Design the piece that holds the top middle of a robot's service door. Door and cover are both 3 mm painted ABS. They lie flush on one curved skin that leans about 15° from upright here, with a 1 mm seam between them.

Measure along the skin from that seam. The door's M4 × 10 screw comes in from outside, 14 mm below it. Above it is the cover, whose inside is free for at least 20 mm; you may drill the cover. Nothing may stand out on the outside. The screw is undone whenever the battery is changed, and someone may pull at the door's edge with 50 N. The piece must land in the right place without a jig. We need 120 a year.

The piece laps both sides of the seam: it is bonded inside the cover and reaches down behind the door. ABS bonds well to the ABS cover, and printing gives the curved face without a tool.

It is 30 mm wide, 44 mm tall and about 11 mm thick. Its outer face follows the inside of the skin with 0.2 mm for glue. About 30 × 18 mm of it is bonded to the cover.

Two 3.6 mm pegs, 18 mm apart, enter 4 mm holes in the cover and place the lug, so no jig is needed. They stop about 0.5 mm below the outer surface, to be filled and painted over. It is printed on end, so the layers run along the pegs and they do not snap off.

The screw goes into a heat-set insert in a 5 mm hole, 9 mm deep, because threads in plain ABS would wear with each battery change.

The model, in build123d:

```python
"""Door lug. Pegged and bonded inside the cover; it laps under the door and takes one of its screws.
The origin lies on the outer skin, 3 mm below the middle of the seam; y runs up the skin and z points outward."""

import math
from bisect import bisect
from functools import cache
from build123d import *

INSERT_HOLE, INSERT_DEPTH = 5, 9  # for an M4 heat-set insert
BOND = 0.2  # glue line
BASE = ((55, 303, -305, 284, 0.155), (77, 300, -302, 281, 0.155), (110, 286, -289, 271, 0.147), (150, 253, -259, 246, 0.13), (190, 211, -219, 211, 0.102),
        (240, 168, -171, 170, 0.065), (300, 136, -135, 136, 0.025), (357, 121, -121, 121, 0), (400, 114, -114, 114, 0))
BODY = ((340, 119, -119, 119), (372, 116, -116, 116), (440, 112, -114, 116), (530, 119, -116, 124), (620, 141, -124, 143), (700, 153, -128, 156), (770, 146, -124, 147),
        (830, 132, -114, 127), (900, 122, -104, 108, 0, 0.01), (980, 125, -106, 103, 0, 0.02), (1080, 133, -113, 104, 0, 0.035), (1170, 136, -106, 98, 0, 0.05))
BELT = ((530, 117, -114, 122), (620, 139, -122, 141), (700, 151, -126, 154), (770, 142.5, -120.5, 143.5), (830, 126.5, -108.5, 121.5), (900, 116, -98, 102, 0, 0.01))
WALL = 3
DOOR_SCREWS = ((87, 140), (87, -140), (316, 180), (178, 135), (178, -135))  # height and angle
DOOR_LUGS, DOOR_LUG = ((327, 180), (180, 131), (180, -131)), (30, 44, 14)
LUG_PEGS, PEG_D = ((-9, 13), (9, 13)), 3.6  # they place a lug in two holes of the cover


@cache
def spline_of(rows):
    """The rows filled to seven columns, and the curvatures of a natural spline through them."""
    rows = [(*r, 0, 0, 0)[:7] for r in rows]
    steps = [b[0] - a[0] for a, b in zip(rows, rows[1:])]
    factors, bends = [0], [[0] * 7]
    for a, b, c, g, h in zip(rows, rows[1:], rows[2:], steps, steps[1:]):
        pivot = 2 * (g + h) - g * factors[-1]
        factors.append(h / pivot)
        bends.append([(6 * ((r - q) / h - (q - p) / g) - g * m) / pivot for p, q, r, m in zip(a, b, c, bends[-1])])
    bends.append([0] * 7)
    for k in range(len(rows) - 2, 0, -1):
        bends[k] = [m - factors[k] * n for m, n in zip(bends[k], bends[k + 1])]
    return rows, bends


def row_at(rows, z):
    full, bends = spline_of(rows)
    k = min(max(bisect([r[0] for r in full], z) - 1, 0), len(full) - 2)
    h = full[k + 1][0] - full[k][0]
    t = (z - full[k][0]) / h
    return [p * (1 - t) + q * t - h * h * t * (1 - t) * (m * (2 - t) + n * (1 + t)) / 6 for p, q, m, n in zip(full[k], full[k + 1], bends[k], bends[k + 1])]


@cache
def section(rows, z):
    """The skin's outline at height z: a function of the angle from the front toward +x."""
    _, half, front, back, lobes, corners, middle = row_at(rows, z)

    def unit(angle):
        a = math.radians(angle)
        r = 1 - lobes * math.cos(3 * a) - corners * math.cos(4 * a)
        return r * math.sin(a), -r * math.cos(a)

    xs, ys = zip(*map(unit, range(181)))
    wide, low, high = max(xs), min(ys), max(ys)

    def point(angle):
        u, v = unit(angle)[0] / wide, 2 * (unit(angle)[1] - low) / (high - low) - 1
        shift = v * v if rows in (BODY, BELT) else 1  # always 1 for the skin of door and cover; v * v serves the robot's upper body
        return Vector(middle + half * u, (back - front) / 2 * v + (back + front) / 2 * shift, z)

    return point


def normal(rows, z, angle):
    here = section(rows, z)
    return (here(angle + 0.5) - here(angle - 0.5)).cross(section(rows, z + 0.5)(angle) - section(rows, z - 0.5)(angle)).normalized()


def spot(rows, z, angle, inset=0):
    """A plane on the skin: its z points outward and its x is level."""
    out = normal(rows, z, angle)
    return Plane(section(rows, z)(angle) - out * inset, x_dir=Vector(0, 0, 1).cross(out), z_dir=out)


def inside(rows, z, angle, inset):
    """The point at height z that lies inset under the skin."""
    source = z
    for _ in range(3 if inset else 0):
        source = round(z + inset * normal(rows, source, angle).Z, 1)
    out = normal(rows, source, angle)
    point = section(rows, source)(angle) - out * inset
    up = Vector(0, 0, 1) - out * out.Z
    return point + up * ((z - point.Z) / up.Z)


@cache
def skin(rows, low, high, inset=0, step=18, around=36, seam=185):
    """The solid under a skin between two heights."""
    count = max(round((high - low) / step), 3)
    levels = [low + (high - low) * k / count for k in range(count + 1)]
    rings = [[inside(rows, z, seam + 360 * k / around, inset) for k in range(around)] for z in levels]
    return Solid.make_loft([Wire([Edge.make_spline(ring, periodic=True, parameters=list(range(around + 1)))]) for ring in rings])


def at(point, z=(0, 0, 1), x=None):
    """A place whose z axis is z, and whose x axis lies toward x."""
    z = Vector(z).normalized()
    return Plane(point, x_dir=None if x is None else Vector(x) - z * z.dot(Vector(x)), z_dir=z).location


def block(x, y, z, mode=Mode.ADD):
    """A box between two values on each axis."""
    with Locations((sum(x) / 2, sum(y) / 2, sum(z) / 2)):
        Box(abs(x[1] - x[0]), abs(y[1] - y[0]), abs(z[1] - z[0]), mode=mode)


def about(size, middle=0):
    return middle - size / 2, middle + size / 2


def rod(d, z0, z1, points=((0, 0),), mode=Mode.ADD):
    """Cylinders along z."""
    with Locations(*[(x, y, (z0 + z1) / 2) for x, y in points]):
        Cylinder(d / 2, abs(z1 - z0), mode=mode)


def bore(d, z0, z1, points=((0, 0),)):
    rod(d, z0, z1, points, Mode.SUBTRACT)


DOOR_LUG_PLACES = [at(plane.origin, plane.z_dir, Vector(way).cross(plane.z_dir))  # y points from the door to the cover
                   for (z, angle), way in zip(DOOR_LUGS, ((0, 0, 1), (0, -1, 0), (0, -1, 0))) for plane in [spot(BASE, z, angle)]]
DOOR_INSERTS = [spot(BASE, z, angle, WALL + 1.5 * BOND).location for z, angle in DOOR_SCREWS]
index = 0

back, z = DOOR_LUG_PLACES[index].inverse(), DOOR_LUGS[index][0]
with BuildPart() as lug:
    block(about(DOOR_LUG[0]), about(DOOR_LUG[1]), (-DOOR_LUG[2], 0))
    add(back * skin(BASE, z - 45, z + 45, WALL + BOND), mode=Mode.INTERSECT)
    rod(PEG_D, -2 * WALL, -0.5, LUG_PEGS)
    with Locations(back * DOOR_INSERTS[index + 2]):
        bore(INSERT_HOLE, -INSERT_DEPTH, 1)

result = lug.part
```
